- Three places in a robot arm need a post to which a cable bundle is tied, so that the joint's twist stops there. One part should serve all three; 900 a year.
- Datum: the flat mounting face, with the bundle standing square on it.
- Bundles: one of 37 mm diameter, two of 17 mm.
- Mounting threads: two M4, 14 mm apart, in a row square to the line from the bundle. The row is 39 mm from the middle of the large bundle and 29 mm from the middle of the small ones.
- Tie: 7.6 mm wide, round bundle and post, its middle 16.3 mm above the face.
- Load: a fitter's pull of 100 N at the tie, and constant small movement of the cables.
- Room on the face: at one small bundle a screw head of 10 mm diameter stands on each side of the bracket, the two 37 mm apart between middles and 2 mm nearer the bundle than the row. At the other small bundle a wall stands 7.9 mm behind the row.
- Dry, dusty.

In all three places the screws sit 20.5 mm from the bundle's surface. One angle therefore fits everywhere if its upright face stands 20 mm from the screw row, which leaves 0.5 mm to the cables.

It is a 26 mm wide strip of 4 mm steel, laser-cut and bent once to 90°. The leg is 25 mm high, so it stands 5 mm past the tie. The foot points away from the cables, which lie against the smooth outer side of the leg and never touch the screw heads. The foot runs 7 mm past the screws. In the tightest places that leaves 0.5 mm to the screw head on each side, and 0.9 mm to the wall behind.

A pull of 100 N at 16.3 mm bends the leg at 1,630 / 69 = 24 MPa, so it doesn't give. What could fail is the cable's sheath on a sharp edge. The brackets are tumbled before zinc plating for that reason.

The tie's hold could fail too. Plain edges leave only friction to keep the tie from creeping up and off the end, 4.9 mm away, when the cables are pulled lengthwise or keep moving. Each edge of the leg therefore has a notch 8.5 mm wide and 2 mm deep, its middle 16.3 mm above the face; the laser cuts both with the outline.

CAD program (build123d, mm):

```python
"""Harness bracket."""

import math
from build123d import *

RIGHT = (1, 0, 0)
CLEAR = {3: 3.4, 4: 4.5, 5: 5.5, 6: 6.6, 8: 9, 10: 11, 12: 13.5, 16: 18}


def polar(r, angle):
    return r * math.cos(math.radians(angle)), r * math.sin(math.radians(angle))


ANCHOR, ANCHOR_SCREWS = (26, 7, 20, 25), [(0, 7), (0, -7)]  # harness bracket: width, tail, foot, leg
SHEET, SHEET_R = 4, 4  # brackets' sheet and bend radius
NOTCH_WIDE, NOTCH_DEEP, NOTCH_AT = 8.5, 2, 16.3  # one in each edge of the leg keeps the tie from creeping off; its middle's height over the face


def outline(points):
    """A face through (u, v) corners; (u, v, radius) rounds that corner."""
    spots, runs = [Vector(*p[:2]) for p in points], []
    for k, p in enumerate(points):
        here = spots[k]
        if len(p) < 3:
            runs.append([here])
            continue
        a, b = (spots[k - 1] - here).normalized(), (spots[(k + 1) % len(spots)] - here).normalized()
        half = math.acos(a.dot(b)) / 2
        runs.append([here + a * (p[2] / math.tan(half)), here + (a + b).normalized() * (p[2] / math.sin(half) - p[2]), here + b * (p[2] / math.tan(half))])
    edges = []
    for run, after in zip(runs, runs[1:] + runs[:1]):
        if len(run) == 3:
            edges.append(Edge.make_three_point_arc(*run))
        if (run[-1] - after[0]).length > 1e-6:
            edges.append(Edge.make_line(run[-1], after[0]))
    return upward(Face(Wire(edges)))


def upward(face):
    return face if face.normal_at().Z > 0 else -face


def panel(u0, u1, v0, v1, r=0.0):
    return outline([(*p, r) if r else p for p in ((u0, v0), (u1, v0), (u1, v1), (u0, v1))])


def disc(d, at=(0, 0)):
    return Face(Wire.make_circle(d / 2, Plane((*at, 0))))


def prism(sketch, plane, start, end, taper=0.0, mode=Mode.ADD):
    """Extrudes the sketch from start to end along the plane's normal; its sides lean in by the taper."""
    way = plane.z_dir * math.copysign(1, end - start)
    solid = extrude(plane.offset(start) * sketch, amount=abs(end - start), dir=way, mode=Mode.PRIVATE).solid()
    if taper:
        sides = [f for f in solid.faces() if abs(f.normal_at().dot(way)) < 0.5]
        solid = solid.draft(sides, Plane(plane.offset(start).origin, z_dir=way), taper)
    if mode != Mode.PRIVATE:
        add(solid, mode=mode)
    return solid


SIDE_VIEW = Plane.YZ


def discs(d, points):
    return [disc(d, p) for p in points]


def leg_plane(foot, angle):
    """The underside of a bent strip's leg, from the corner of the bend."""
    return Plane((0, foot, 0), x_dir=RIGHT, z_dir=(0, *polar(1, 90 + angle)))


def bent_strip(wide, tail, foot, leg, angle, foot_holes, leg_holes=()):
    """A strip that lies on z = 0 from y = -tail to foot, and is bent up there."""
    tip, up = Vector(foot, 0) + polar(leg, angle), Vector(*polar(SHEET, 90 + angle))
    inner = (foot - SHEET * math.tan(math.radians(angle / 2)), SHEET, SHEET_R)
    with BuildPart() as strip:
        prism(outline([(-tail, 0), (foot, 0, SHEET_R + SHEET), (tip.X, tip.Y), ((tip + up).X, (tip + up).Y), inner, (-tail, SHEET)]), SIDE_VIEW, -wide / 2, wide / 2)
        for plane, holes in ((Plane.XY, foot_holes), (leg_plane(foot, angle), leg_holes)):
            for hole in holes:
                prism(hole, plane, -1, SHEET + 1, mode=Mode.SUBTRACT)
    return strip.part


TIE_NOTCHES = [panel(u - NOTCH_DEEP, u + NOTCH_DEEP, NOTCH_AT - NOTCH_WIDE / 2, NOTCH_AT + NOTCH_WIDE / 2) for u in (-ANCHOR[0] / 2, ANCHOR[0] / 2)]
ANCHOR_STRIP = (*ANCHOR, 90, discs(CLEAR[4], [(v, u) for u, v in ANCHOR_SCREWS]), TIE_NOTCHES)

result = bent_strip(*ANCHOR_STRIP)
```
